We need the lid over a drone's battery bay, 150 a year. Crews lift it off by hand at every pack change, outdoors, in sun and light rain. Take the centre of its rim plane as datum, z up. The rim stands on a flat shoulder that reaches out to radius 182 before it rounds off. Inside the rim a lip stands up from the shoulder, with an outer radius of 174 up to z = 3; from there it leans in by 18 degrees to its top at z = 13. A foam ring, radius 172.2 to 178.8 and 6 high, sticks inside the skirt from z = 2 and seals on that lip. The packs fill 200 x 180 mm up to z = 28.5, their straps reach z = 30, and swelling cells need about 10 mm above that. At nose and tail a latch bracket, 24 x 16 mm with four M2.5 screws on 17 x 10, pulls the rim down; its centre is 177 from the axis at z = 18, and its face looks up by 26 degrees. An M12 vent with a 32 mm flange goes in the middle of the top.

ASA bears sunlight, and a 3 mm sheet drawn over a tool makes a light dome with a cheap mould, which suits 150 a year. The wall comes out at 2.3 mm.

The dome rises to 60.5 mm, which keeps about 10 mm above the corners of the packs. Its edge turns down with a 35 mm radius into a skirt that flares by about 6 degrees, so the lid leaves its tool and the foam ring still fits inside. Four channels, about 40 mm wide at the floor and 3.5 mm deep, stiffen the thin dome. Their flanks lean 50 degrees from upright, flat enough for the sheet to follow. A raised crown gives the vent a flat seat.

Two flats, cut 1 mm into the curve, seat the latch brackets. They are part of the formed shape and are milled afterwards, together with the rim, because formed sheet is not flat enough for a fitting or a seal.

The model, in FreeCAD:

```python
"""Hatch."""

import math
import FreeCAD as App
import Part
from FreeCAD import Vector

HATCH_WALL, HATCH_H, HATCH_KNEE, HATCH_EDGE_R, HATCH_EDGE_TURN = 2.3, 61, (157, 36), 35, 66  # 3 sheet, as formed
CHANNEL_ANGLES, CHANNEL_AT, CHANNEL_TILT, CHANNEL_L, CHANNEL_W, CHANNEL_DEPTH, CHANNEL_FLANK = (52, 128, 232, 308), (110, 39), 12, 156, 28, 3.5, 50  # the flanks lie flat enough for formed sheet
CROWN_R, MOAT_R, CROWN_Z, CROWN_TOP = 45, 45, 53, 60.5
VENT_HOLE = 12.4
PLATE_PITCH = (17, 10)
PLATE_HOLE = 2.8
HATCH_FLAT = 1
HATCH_SEAT_TILT = 26


def grid(pitch, at=(0, 0)):
    return [(at[0] + i * pitch[0] / 2, at[1] + j * pitch[1] / 2) for i in (-1, 1) for j in (-1, 1)]


def pos(x, y, z=0):
    return App.Placement(Vector(x, y, z), App.Rotation())


def rot(axis, angle):
    return App.Placement(Vector(0, 0, 0), App.Rotation(axis, angle))


X, Y, Z = Vector(1, 0, 0), Vector(0, 1, 0), Vector(0, 0, 1)
ENDS = [rot(Z, 0), rot(Z, 180)]  # nose, tail
DOME_R = (HATCH_KNEE[0] ** 2 + (HATCH_H - HATCH_KNEE[1]) ** 2) / (2 * (HATCH_H - HATCH_KNEE[1]))
EDGE_CENTRE = (HATCH_KNEE[0] * (1 - HATCH_EDGE_R / DOME_R), HATCH_KNEE[1] - HATCH_EDGE_R * (1 - (HATCH_H - HATCH_KNEE[1]) / DOME_R))
HATCH_SEAT = pos(0, -EDGE_CENTRE[0], EDGE_CENTRE[1]) * rot(X, 90 - HATCH_SEAT_TILT) * pos(0, 0, HATCH_EDGE_R - HATCH_FLAT)


def drills(places, length):
    """Holes through a wall, each along the z of its place."""
    return [Part.makeCylinder(d / 2, length, Vector(0, 0, -length / 2)).transformed(place.toMatrix()) for place, d in places]


HATCH_HOLES = [*((end * HATCH_SEAT * pos(x, y), PLATE_HOLE) for end in ENDS for x, y in grid(PLATE_PITCH)), (pos(0, 0, CROWN_TOP), VENT_HOLE)]


def dome(inset):
    knee = math.degrees(math.asin(HATCH_KNEE[0] / DOME_R))
    turn = knee + HATCH_EDGE_TURN
    across, down = math.sin(math.radians(turn)), math.cos(math.radians(turn))
    edge_r = HATCH_EDGE_R - inset
    edge_centre = Vector(EDGE_CENTRE[0], 0, EDGE_CENTRE[1])

    # about +y, a circle's angles run from +x towards -z
    top = Part.makeCircle(DOME_R - inset, Vector(0, 0, HATCH_H - DOME_R), Y, -90, knee - 90)
    edge = Part.makeCircle(edge_r, edge_centre, Y, knee - 90, turn - 90)
    edge_end = edge_centre + Vector(edge_r * across, 0, edge_r * down)
    skirt_end = edge_end + Vector(25 * down, 0, -25 * across)
    skirt = Part.makePolygon([edge_end, skirt_end, Vector(0, 0, skirt_end.z), Vector(0, 0, HATCH_H - inset)])
    section = Part.Face(Part.Wire([top, edge] + skirt.Edges))
    body = section.revolve(Vector(0, 0, 0), Z, 360)
    if body.Volume < 0:
        body.reverse()
    return body


def rectangle(length, width, z):
    x, y = length / 2, width / 2
    return Part.makePolygon([Vector(-x, -y, z), Vector(x, -y, z), Vector(x, y, z), Vector(-x, y, z), Vector(-x, -y, z)])


def hatch_form(inset=0):
    """The dome with its four channels, crown and two flats; with an inset, the tool that it is formed over."""
    grow, spread = inset / math.cos(math.radians(CHANNEL_FLANK)), math.tan(math.radians(CHANNEL_FLANK))
    width = CHANNEL_W + 2 * (grow - inset * spread)
    channel = Part.makeLoft([rectangle(CHANNEL_L, width, 0), rectangle(CHANNEL_L + 40 * spread, width + 40 * spread, 20)], True, True)
    channels = []
    for angle in CHANNEL_ANGLES:
        place = rot(Z, angle) * pos(CHANNEL_AT[0], 0, CHANNEL_AT[1]) * rot(Y, CHANNEL_TILT) * pos(0, 0, -inset)
        channels.append(channel.transformed(place.toMatrix()))
    moat = Part.makeCone(MOAT_R + grow, MOAT_R + grow + 15 * spread, 15, Vector(0, 0, CROWN_Z - 3))
    sunk = moat.fuse(channels).cut(dome(inset + CHANNEL_DEPTH))

    rise = CROWN_TOP - inset - CROWN_Z + 3
    crown = Part.makeCone(CROWN_R + 3 * spread - grow, CROWN_R + (3 - rise) * spread - grow, rise, Vector(0, 0, CROWN_Z - 3))
    body = dome(inset).cut(sunk).fuse(crown)
    for end in ENDS:
        place = end * HATCH_SEAT * pos(0, 0, -inset)
        body = body.cut(Part.makeBox(60, 30, 5, Vector(-30, -15, 0)).transformed(place.toMatrix()))
    return body


hatch = hatch_form().cut(hatch_form(HATCH_WALL))
hatch = hatch.common(Part.makeBox(400, 400, 100, Vector(-200, -200, 0)))
hatch = hatch.cut(drills(HATCH_HOLES, 4 * HATCH_WALL))

result = hatch.removeSplitter()
Part.show(result)
```
